This upright wall closes the right side of a tracked target carrier's tub, whose floor is steel, and carries that side's running gear. Datum: the drive shaft's axis.

- Shaft's bearing carrier: 44 mm pilot, 3 mm long; two M10 bolts level with the axis, 90 mm apart.
- Road axles: 13 mm pilots, 116 and 203 mm ahead, 34 mm below. Inside, 18 mm before and behind each, stands a 4 mm steel rib as high as the tub, welded to wall and floor.
- Idler axle: 25 mm, 23 mm above, sliding from 337 to 367 mm ahead; M8 clamp bolts 58 mm before and behind it.
- Floor: 46.5 mm below, rising 0.176 per mm from 390 mm ahead. End walls: 521.5 mm ahead, 128.5 behind.
- Lid: rests 65 mm above, on a ledge reaching 17.5 mm inboard of the wall's outer face; M6 screws 48 mm above, at 411 and 160 ahead and 110 behind.

Loads, about 100 mm outboard: 1,850 N rearward at the idler, 800 N upward at a road wheel. Mud and rain. 100 a year.

Overhung axles bend this wall. The idler alone brings 1,850 × 0.1 = 185 N m, a pull and push of 1.6 kN at clamps 116 mm apart. A road axle brings 800 × 0.1 = 80 N m, which its two ribs carry into the floor and the wall's top edge. I use 4 mm S355, laser-cut and folded once. The thickness also takes the carrier's 3 mm pilot with 1 mm to spare.

The top folds inward into a rail 24 mm wide. It stiffens the edge and gives the lid's ledge a flat seat from 8 mm inboard.

Pilot holes are 44.3 and 13.3 mm, for 0.3 mm of play. The idler's slot is 25.5 mm high and 55 long, so its ends stop the axle at both limits. The clamp slots are 9 mm wide with 30 mm of travel.

The M10 bolts run into weld nuts, in 12.5 mm holes. The lid's screws run into rivet nuts in 9 mm holes. These end only 4.5 mm below the bend, where folding would pull them oval, so they are drilled afterwards.

The part in build123d (millimetres):

```python
"""Side plate right.

The drive shaft's axis is at y = 140, z = 100. The nose points to -y, z is up, and the wall's outer face is x = 0, with the tub toward +x.
"""

from build123d import *

SHEET, SHEET_BEND = 1.5, 1.5
PLATE, PLATE_BEND = 4, 4
ALU = 2
CLEARANCE = {4: 4.5, 5: 5.5, 6: 6.6, 8: 9, 10: 11}
PILOT_PLAY = 0.3
WELD_NUT = (12.5, 17, 8)  # DIN 929 M10: pilot hole, flats, height
RIVET_NUT = (9, 14, 13, 1.5)  # M6: body, its length, head, its thickness
NOSE_Y = -398
NOSE_FOOT_Z = 78
TAIL_Y = 272
SIDE_SCREWS_Y, SIDE_SCREW_Z = (-271, -20, 250), 148
BELT = 8
TREAD = 16
IDLER_Y, WHEELBASE = -219, 359
IDLER_D, SPROCKET_D = 198, 152
ROAD_D, ROAD_Y = 84, (-63, 24)
LANE_Z = TREAD + BELT
IDLER_Z, DRIVE_Z, ROAD_Z = (LANE_Z + d / 2 for d in (IDLER_D, SPROCKET_D, ROAD_D))
DRIVE_Y = IDLER_Y + WHEELBASE
IDLER_AXLE_D = 25
ROAD_PILOT = 13
BELLY_Z, GLACIS_Y, FRONT_Y, BACK_TOP_Z = 52, -250, -383, 250
RAIL_Z, RAIL_W, CORNER_R = 165, 24, 3
BACK_Y = TAIL_Y - ALU
GLACIS = (NOSE_FOOT_Z - BELLY_Z) / (GLACIS_Y - NOSE_Y)
PAN_LINE = [(FRONT_Y, RAIL_Z - SHEET), (FRONT_Y, BELLY_Z + GLACIS * (GLACIS_Y - FRONT_Y)), (GLACIS_Y, BELLY_Z), (BACK_Y, BELLY_Z), (BACK_Y, BACK_TOP_Z)]
SLACK, TAKE_UP, SLIDE_PLAY = 22, 8, 0.5
CLAMP_AT = 58
FLANGE_BOLTS = 90
CARRIER_PILOT = (44, 3)


def offset_line(line, t):
    """The polyline moved t to its left, with mitred corners."""
    ways = [(Vector(b) - Vector(a)).normalized() for a, b in zip(line, line[1:])]
    lefts = [Vector(-w.Y, w.X) for w in (ways[0], *ways, ways[-1])]
    return [tuple(Vector(p) + (a + b) * (t / (1 + a.dot(b))))[:2] for p, a, b in zip(line, lefts, lefts[1:])]


def outline(points, radii=()):
    """A polygon; radii rounds the corners that it lists as (point, radius)."""
    area = sum(a[0] * b[1] - a[1] * b[0] for a, b in zip(points, [*points[1:], points[0]]))
    with BuildSketch() as sketch:
        Polygon(*(points if area > 0 else points[::-1]), align=None)
        for corner, radius in radii:
            fillet(sketch.vertices().sort_by_distance(corner)[0], radius)
    return sketch.sketch


def folded(line, t, r):
    """Section of a sheet that lies t to the left of a polyline (negative: to the right), bent at r inside."""
    other, radii = offset_line(line, t), []
    for a, b, c, twin in zip(line, line[1:], line[2:], other[1:]):
        hollow_side = (Vector(b) - Vector(a)).cross(Vector(c) - Vector(b)).Z * t > 0
        radii += [(b, r + abs(t) * hollow_side), (twin, r + abs(t) * (not hollow_side))]
    return outline(line + other[::-1], radii)


def make_side_plate_left():
    lower, bend_z, front, back = offset_line(PAN_LINE, SHEET)[1:-1], RAIL_Z - PLATE - PLATE_BEND, FRONT_Y + SHEET, BACK_Y - SHEET
    with BuildPart() as plate:
        with BuildSketch(Plane.YZ):
            add(outline([(front, bend_z), *lower, (back, bend_z)], zip(lower, (CORNER_R, SHEET_BEND, CORNER_R))))
            with Locations((IDLER_Y + (SLACK - TAKE_UP) / 2, IDLER_Z)):
                SlotCenterToCenter(SLACK + TAKE_UP - SLIDE_PLAY, IDLER_AXLE_D + SLIDE_PLAY, mode=Mode.SUBTRACT)
                with GridLocations(2 * CLAMP_AT, 0, 2, 1):
                    SlotCenterToCenter(SLACK + TAKE_UP, CLEARANCE[8], mode=Mode.SUBTRACT)
            with Locations([(y, ROAD_Z) for y in ROAD_Y]):
                Circle((ROAD_PILOT + PILOT_PLAY) / 2, mode=Mode.SUBTRACT)
            with Locations((DRIVE_Y, DRIVE_Z)):
                Circle((CARRIER_PILOT[0] + PILOT_PLAY) / 2, mode=Mode.SUBTRACT)
                with GridLocations(FLANGE_BOLTS, 0, 2, 1):
                    Circle(WELD_NUT[0] / 2, mode=Mode.SUBTRACT)
            with Locations([(y, SIDE_SCREW_Z) for y in SIDE_SCREWS_Y]):
                Circle(RIVET_NUT[0] / 2, mode=Mode.SUBTRACT)
        extrude(amount=-PLATE)
        rail = folded([(0, bend_z - PLATE), (0, RAIL_Z), (-RAIL_W, RAIL_Z)], PLATE, PLATE_BEND)
        extrude(Plane.XZ.offset(-front) * rail, amount=back - front, dir=(0, 1, 0))
    return plate.part


with BuildPart() as plate:
    add(mirror(make_side_plate_left(), about=Plane.YZ, mode=Mode.PRIVATE))

result = plate.part
```
